- Anchors the catch of a toggle latch that keeps an outer wing on a drone. It lies inside, against the 1 mm plastic top skin.
- The catch is 0.8 mm thick and has two holes 8.5 mm apart, across the latch's pull. Screws: M2 x 4.
- Pull: up to 300 N along the skin.
- Directly below runs a carbon spar. At the catch, about 3 mm remain between its crown and the skin, and nothing may press on it.
- Along the pull there are 16 mm between a metal fitting and a rib.
- The inside can't be reached once the wing is closed, but the catch must be replaceable.
- Damp air; 80 a year.

With 3 mm over the spar and no access from inside, loose nuts and blind rivets are both out. A tapped plate glued to the skin leaves only the screws to handle.

It is 2 mm thick, laser-cut from stainless 304, then drilled and tapped. That gives five turns of M2 thread, which would strip sooner in aluminium. The M2 x 4 screw passes 0.8 mm of catch, 1 mm of skin and the glue, and ends about level with the plate's underside, clear of the spar.

The plate measures 9 x 22 mm. Nine fits the 16 mm gap, and the length spreads the pull into the weak skin: 300 N over 188 mm² of glue is 1.6 MPa. Each screw takes 150 N in shear. The corners have a 2 mm radius.

The part in build123d (millimetres):

```python
"""Catch nut plate."""

from build123d import *

CATCH_HOLES = 4.25
NUT_PLATE, NUT_PLATE_T, CATCH_SCREW = (9, 22), 2, (2, 4)  # over the spar a catch is screwed, as a rivet has no room there


def catch_rivets(catch):
    return [catch * Pos(0, way * CATCH_HOLES, 0) for way in (1, -1)]


def plate(sketch, thickness):
    """A flat piece, half its thickness to each side of z = 0."""
    with BuildPart() as flat:
        extrude(sketch, amount=thickness / 2, both=True)
    return flat.part


def holes(*groups):
    """Cuts round holes in the sketch in hand: each group is a diameter and its places."""
    for d, places in groups:
        with Locations(*places):
            Circle(d / 2, mode=Mode.SUBTRACT)


with BuildSketch() as flat:
    RectangleRounded(*NUT_PLATE, 2)
    holes((CATCH_SCREW[0], catch_rivets(Pos())))  # M2

result = plate(flat.sketch, NUT_PLATE_T)
```
